We need 150 a year of the right-hand post that holds a robot's cross beam over its base and takes the beam's cables up out of sight. Taking x from the machine's middle, y rearward from the frame's front and z from the bench, the base wall's face is at x 383, with M6 threads at y 417 and 492, z 46 and 140, 8 mm dowels at y 417, z 66 and y 492, z 125, and a cable window at y 457 to 481, z 56 to 98. The beam ends at x 400, lies between z 473 and 585 behind y 415 (its ends start at y 425), and takes M6 screws at y 442 and 456, z 481 and 577; a carriage hits two buffers with M4 studs at x 383, y 407.5, z 517 and 541 (middle 529), with 520 N, and a feeder arm hangs outside at z 172 on M6 screws at y 417 and 489. M4 screws hold a front cover on the face at y 399, at x 397, z 491 and 567, and a top cover on the upper end, at x 397, y 406. Four spare M4 threads go into the outside, at y 419 and 473, z 361 and 398.

A hollow post hides the cables and saves weight, so I extrude it in 6063-T6: 29 thick, 102 deep and 570 long. The cable way is 14.5 by 54, with 2.5 mm of wall toward the base, where the window is cut, and 12 mm outside. The solid parts before and behind it take the base's screws and dowels and the feeder arm's threads.

At the top a rebate, 17 deep, is milled for the beam. It leaves the 12 mm outer wall for the beam's screws, and a post in front, 16 deep, for the buffers.

If this column took the whole blow alone, the bending moment just above the base screws would be 520 × 379 = 197 N m. With I ≈ 170,000 mm⁴ and 16 mm to the edge, that is about 19 MPa, far below yield.

Dowel holes are blind, so none show outside. The surface is anodised.

The part in build123d (millimetres):

```python
"""Right column."""

import math
from functools import cache
from build123d import *

PITCH = {3: 0.5, 4: 0.7, 5: 0.8, 6: 1.0, 8: 1.25}
CLEAR = {3: 3.4, 4: 4.5, 5: 5.5, 6: 6.6, 8: 9.0}
CBORE = {3: 6.5, 4: 8.0, 5: 10.0, 6: 11.0, 8: 14.0}
LEAD_IN = 0.4
SLIDING = 0.03
PILOT_UNDER = 0.2
PILOT_PAST = 0.6
UP = (0, 0, 0)
DOWN = (180, 0, 0)
FRONT = (90, 0, 0)
RIGHT = (0, 90, 0)
LEFT = (0, -90, 0)


def pair(half, middle=0):
    return middle - half, middle + half


def oblong(u, v, radius=0):
    return [(a, b, radius) if radius else (a, b) for a, b in ((u[0], v[0]), (u[1], v[0]), (u[1], v[1]), (u[0], v[1]))]


def facing(way, xs, ys, zs):
    """A grid of places whose z axis points out of the face."""
    xs, ys, zs = (v if isinstance(v, tuple) else (v,) for v in (xs, ys, zs))
    return [Location((x, y, z), way) for x in xs for y in ys for z in zs]


def deeper(places, depth):
    return [at * Pos(0, 0, -depth) for at in places]


def within(frames, places):
    return [frame * at for frame in frames for at in places]


FOOT_H = 15
BASE_X = 383
SHEET = 2
SKIN = 1.5
HARNESS_Y, HARNESS_Z = (457, 481), (56, 98)  # window from the base into each column
X_BUFFER = (15, 20, 4, 10)
COLUMN_T, COLUMN_Y, COLUMN_R, GANTRY_Z, BEAM_H, BEAM_X = 29, (399, 501), 1.5, 585, 112, 400
COLUMN_X = BASE_X + COLUMN_T
BEAM_Z, SEAT_Y, POST_Y = GANTRY_Z - BEAM_H / 2, 440, 415
COLUMN_VOID_X, COLUMN_VOID_Y = (BASE_X + 2.5, BEAM_X), (429, 483)  # cable way
COLUMN_SECTION, COLUMN_VOID = oblong((BASE_X, COLUMN_X), COLUMN_Y, COLUMN_R), oblong(COLUMN_VOID_X, COLUMN_VOID_Y, 2)
COLUMN_HOLES, COLUMN_SINK = facing(RIGHT, COLUMN_X, (417, 492), (46, 140)), 8
COLUMN_DOWELS, COLUMN_DOWEL = facing(RIGHT, BASE_X, 417, 66) + facing(RIGHT, BASE_X, 492, 125), (8, 20)  # diameter and length; the base wall's paint is masked under the column
SPARE_HOLES = facing(RIGHT, COLUMN_X, (419, 473), (361, 398))
BEAM_HOLES = facing(RIGHT, COLUMN_X, (442, 456), pair(48, BEAM_Z))
X_BUFFER_Y = 12
X_BUFFER_Z = 32.5
POST_BUFFERS = facing(LEFT, BASE_X, SEAT_Y - X_BUFFER_Z, pair(X_BUFFER_Y, BEAM_Z))
FRONT_COVER_HOLES = facing(FRONT, pair(397), COLUMN_Y[0] - SKIN, pair(38, BEAM_Z))
TOP_Z = GANTRY_Z + SHEET
POST_TOP_HOLES = facing(UP, pair(397), 406, TOP_Z)
SHELF_T = 8
SHELF_Z = 189
ARM_S = 18
ARM_BOLT_Y = (417, 489)
ARM_Z = SHELF_Z - SHELF_T - ARM_S / 2
ARM_HOLES = facing(RIGHT, COLUMN_X + ARM_S, ARM_BOLT_Y, ARM_Z)


def outline(points):
    """A face through corners (u, v) or (u, v, radius)."""
    face = Face(Wire.make_polygon([p[:2] for p in points]))
    for u, v, radius in (p for p in points if len(p) == 3):
        face = face.fillet_2d(radius, [face.vertices().sort_by_distance((u, v, 0))[0]])
    return face


def prism(points, axis, span, mode=Mode.ADD):
    """An outline extruded along X (drawn in y, z), Y (in x, z) or Z (in x, y)."""
    plane, way = {"X": (Plane.YZ.offset(span[0]), (1, 0, 0)), "Y": (Plane.XZ.offset(-span[0]), (0, 1, 0)), "Z": (Plane.XY.offset(span[0]), (0, 0, 1))}[axis]
    extrude(plane * outline(points), amount=span[1] - span[0], dir=way, mode=mode)


def turned(profile, places=(Pos(),), mode=Mode.ADD):
    """A profile of (diameter, z) revolved about the z axis of each place."""
    section = Face(Wire.make_polygon([(d / 2, 0, z) for d, z in profile]))
    with Locations(*places):
        add(Solid.revolve(section, 360, Axis.Z), mode=mode)


def seat(places, d, depth):
    """A bore with a lead-in chamfer."""
    turned([(0, 0), (d + 2 * LEAD_IN, 0), (d, -LEAD_IN), (d, -depth), (0, -depth)], places, Mode.SUBTRACT)


def blind_seat(places, d, depth, point=118):
    """A blind reamed hole, with its pilot and the drill's point under it."""
    pilot, drilled = round(d - PILOT_UNDER, 1), depth + PILOT_PAST
    seat(places, d, depth)
    turned([(0, 0), (pilot, 0), (pilot, -drilled), (0, -drilled - pilot / 2 / math.tan(math.radians(point / 2)))], places, Mode.SUBTRACT)


def tap(places, m, depth, through=False):
    """A metric thread; a blind one has its tap drill and the drill's point under it."""
    core, drilled = m - PITCH[m], depth + 2 * PITCH[m]
    blind = [(core, -depth), (core, -drilled), (0, -drilled - 0.3 * core)]
    turned([(0, 0), (m, 0), (m, -depth), *([(0, -depth)] if through else blind)], places, Mode.SUBTRACT)


def counterbore(places, m, depth, sink=None):
    sink = sink or m + 0.5
    turned([(0, 0), (CBORE[m], 0), (CBORE[m], -sink), (CLEAR[m], -sink), (CLEAR[m], -depth), (0, -depth)], places, Mode.SUBTRACT)


def on_side(places, side):
    return [at for at in places if at.position.X * side > 0]


def behind(places, depth):
    """The far side of a wall, where a nut sits; at no depth, the face that mates with this one."""
    return within(deeper(places, depth), [Rot(*DOWN)])


@cache
def make_right_column():
    shoulder = GANTRY_Z - BEAM_H
    with BuildPart() as column:
        prism(COLUMN_SECTION, "Z", (FOOT_H, GANTRY_Z))
        prism(COLUMN_VOID, "Z", (FOOT_H, GANTRY_Z), Mode.SUBTRACT)
        # The beam sits in a rebate behind a post that carries the covers
        prism([(POST_Y, shoulder, 9), (COLUMN_Y[1] + 1, shoulder), (COLUMN_Y[1] + 1, GANTRY_Z + 1), (POST_Y, GANTRY_Z + 1)], "X", (BASE_X, BEAM_X), Mode.SUBTRACT)
        prism(oblong(HARNESS_Y, HARNESS_Z, 5.5), "X", (BASE_X, COLUMN_VOID_X[0]), Mode.SUBTRACT)
        counterbore(COLUMN_HOLES, 6, COLUMN_T, COLUMN_SINK)
        blind_seat(behind(COLUMN_DOWELS, 0), COLUMN_DOWEL[0] + SLIDING, COLUMN_DOWEL[1] / 2 + 1)
        tap(POST_BUFFERS, X_BUFFER[2], X_BUFFER[3] + 1.5)
        counterbore(BEAM_HOLES, 6, COLUMN_X - BEAM_X)
        tap(deeper(ARM_HOLES, ARM_S), 6, 14)
        tap(SPARE_HOLES, 4, 7)
        tap(on_side(deeper(FRONT_COVER_HOLES, SKIN), 1), 4, 8)
        tap(on_side(deeper(POST_TOP_HOLES, SHEET), 1), 4, 8)
    return column.part


result = make_right_column()
```
